Two earth wires have to be joined to the steel back of a meter box, low down beside the cables. We need 20,000 of these connectors a year. Sizes in mm, from the back's surface and the fixing thread.

- Fixing: one M4 x 16 screw from the front, over a spring washer 1 thick. The thread in the back ends 3 behind the surface.
- Two round pips on the back, 3 across and 0.8 high, sit 6.3 above the thread and 11.5 to either side. They are there to stop the part turning.
- Wires: 14 to 4 AWG, copper, 1.6 to 5.9 across, running up and down; each is clamped on its own by an M6 set screw from the front.
- The seat on the back is bare zinc; damp air.
- Live terminals begin 62 in front of the back.

The part is a plain bar with holes, so I saw it from extruded 6061-T6, drill and tap it in a jig, and tin it for copper wire on a zinc seat.

It is 29 mm long, 9 mm high and 12 mm thick. With the screw at its middle, the top edge lies 4.5 mm up, 0.3 mm below the pips, which stop it as soon as it starts to turn. The 12 mm plus washer leaves 3 mm of the M4 screw, the full depth of the thread.

The wire bores are 6.5 mm, 9 mm either side of the screw, with 3.5 mm of metal between them and its hole. They sit low, centred 4.5 mm from the back. That leaves 4.25 mm of M6 thread above each, or four turns. The screw's edge meets the bore's sides when its tip is 1.4 mm above the floor, so the grip on a 1.6 mm wire has to be tested. Only 1.25 mm remains behind the wire, but the steel back supports it there.

The part in build123d (millimetres):

```python
"""Ground connector."""

from build123d import *

M4_CLEAR = 4.5
GROUND_L = 29
GROUND_W = 9
GROUND_H = 12
GROUND_PITCH = 9
WIRE_D = 6.5
WIRE_AT = 4.5
UP = (Align.CENTER, Align.CENTER, Align.MIN)

with BuildPart() as bar:
    Box(GROUND_L, GROUND_W, GROUND_H, align=UP)
    with Locations((0, 0, GROUND_H)):
        Hole(M4_CLEAR / 2)
        with GridLocations(2 * GROUND_PITCH, 0, 2, 1):
            Hole(3, GROUND_H - WIRE_AT)
    with Locations((0, 0, WIRE_AT)), GridLocations(2 * GROUND_PITCH, 0, 2, 1):
        Cylinder(WIRE_D / 2, GROUND_W, rotation=(90, 0, 0), mode=Mode.SUBTRACT)

result = bar.part
```
